This shelf carries the control electronics of a kiosk robot, about a quarter of the way up its cabinet. x runs from the cabinet's middle plane, y backward.

1. It is glued into housings 9.2 mm wide and 4 mm deep in two side boards, whose inner faces are at x = ±298.
2. The curved front is glued to its front edge. The front's inner face has a radius of 739 mm about (0, 675).
3. The back board's inner face is at y = 391. So is that of the shut door in it, which spans x −238 to 238 at this height.
4. Three board trays, 76 x 250 mm, are centred at x = −110, 0 and 110, y = 135. Each has screws of 3 mm at y = 89 and 181.
5. A network switch, 118 x 44 mm, is centred at (0, −22), with 3 mm screws at x = ±52.
6. Leads rise from below within x −250 to −170, y 110 to 300.
7. Cooling air rises through it: at least 0.05 m² open.
8. Looms are tied near the rear edge.
9. Load is about 1 kg. Two a year, indoors.

The housings settle the thickness: 9 mm plywood, which leaves 0.2 mm for glue. A router cuts the outline, windows and holes from one sheet in one set-up.

The board is 604 mm wide, so it enters each housing by its full 4 mm. The front edge has a radius of 738.8 mm, again with 0.2 mm for glue, and the rear edge meets the back board and the shut door at y = 391.

Two windows of 100 x 300 mm flank the trays. The left one passes the leads, and both pass air. A third, 280 x 70 mm, lies behind the trays. Together they open 0.08 m². At least 25 mm of wood stays between windows, and their corners have a 12 mm radius.

Pilot holes of 2.1 mm place the trays and the switch without measuring. Five 5 mm holes at 60 mm pitch, in the strip behind the rear window, take the cable ties.

The model, in CadQuery:

```python
"""Middle shelf."""

import math
import cadquery as cq

BOW_R = 745
BOW_Y = 675
HALF_W = 310
DEPTH = 400
SIDE_T, SHELF_T, BACK_T, HOUSING = 12, 9, 9, 4  # boards, and the depth of their housings
PLY_T = 3  # a bowed front is a backing and a face ply, glued together on a form, so that it keeps its bow
FRONT_T = 2 * PLY_T
GLUE = 0.2  # glue line
INNER_W, BACK_Y = HALF_W - SIDE_T, DEPTH - BACK_T
TIE_D, TIE_PITCH = 5, 60  # holes for the looms' cable ties
TRAY_Y, TRAY_X, SITE_PITCH, NETWORK_Y = 135, (-110, 0, 110), 92, -22
PILOT = {2.2: 1.8, 2.9: 2.4, 3: 2.1, 3.5: 2.5, 4.2: 3.5}
BOTH = (-1, 1)

NETWORK_SEATS = [(s * 52, NETWORK_Y) for s in BOTH]
TRAY_SEATS = [(x, TRAY_Y + s * SITE_PITCH / 2) for x in TRAY_X for s in BOTH]

RIB_R = BOW_R - FRONT_T - GLUE
RIB_HALF = INNER_W + HOUSING


def rib(r, axis_y, back, t, half=RIB_HALF, windows=()):
    """A board with a bowed front edge; windows are (x, y, width, depth)."""
    corner = axis_y - math.sqrt(r * r - half * half)
    board = (
        cq.Workplane("XY")
        .moveTo(-half, corner)
        .threePointArc((0, axis_y - r), (half, corner))
        .lineTo(half, back)
        .lineTo(-half, back)
        .close()
        .extrude(t)
    )
    for x, y, w, d in windows:
        board = board.cut(
            cq.Workplane("XY").center(x, y).rect(w, d).extrude(t).edges("|Z").fillet(12)
        )
    return board


def tie_holes(y, count):
    return [((k - (count - 1) / 2) * TIE_PITCH, y) for k in range(count)]


windows = [(s * 215, 160, 100, 300) for s in BOTH] + [(0, 325, 280, 70)]

result = (
    rib(RIB_R, BOW_Y, BACK_Y, SHELF_T, windows=windows)
    .pushPoints(TRAY_SEATS + NETWORK_SEATS)
    .circle(PILOT[3] / 2)
    .cutBlind(SHELF_T)
    .pushPoints(tie_holes(372, 5))
    .circle(TIE_D / 2)
    .cutBlind(SHELF_T)
)
```
